- One of two braces that steady the long spray lance of a drone. Each runs from a rear leg's foot to a collar on the lance.
- Its end bolts are 1,008 mm apart, centre to centre.
- An end fitting at each end takes up 30 mm from its bolt to its shoulder. It has a spigot, turned to suit the tube's bore, which is bonded in.
- The bolts let the ends turn, so in flight the strut carries only push and pull. On the ground, with the lance on, two of the drone's folded arms come to lie on it; the folding part of each weighs about 3 kg.
- Worst load: 320 N either way, when the nozzle brushes a wall sideways.
- The rotors shake it at up to 75 Hz.
- It should be light, as it flies. Outdoors, wet.
- 200 a year.

A slender strut fails by buckling, so stiffness settles the size. Drawn 7075-T6 tube of 20 × 1 mm has a second moment of area of 2,701 mm⁴. Over 1,008 mm between pinned ends it buckles at π² × 71,700 × 2,701 / 1,008² = 1.9 kN, more than five times the load. The tube weighs only 0.16 kg.

The folded arms bend it little. Even if both hung on its middle with their full weight, 60 N, the bending stress would be 60 × 1,008 / 4 / 270 = 56 MPa, where 270 mm³ is the tube's section modulus. 7075-T6 yields at over 450 MPa.

Sawn to 948 mm, it fills the space between the fittings' shoulders. It has no holes, because the fittings are bonded, and nothing weakens the thin wall.

Vibration is the open point. With pinned ends its first bending mode comes out near 52 Hz, inside the range the rotors can excite. The bonded spigots stiffen the ends a little, but not enough to rely on. The strut needs a run through all rotor speeds before its size is final.

The model, in CadQuery:

```python
"""Strut."""

import cadquery as cq

THIN_D = 20
THIN_WALL = 1
STRUT_L = 948

d = THIN_D
wall = THIN_WALL
length = STRUT_L

tube = cq.Workplane("XY").circle(d / 2).circle(d / 2 - wall).extrude(length)

result = tube
```
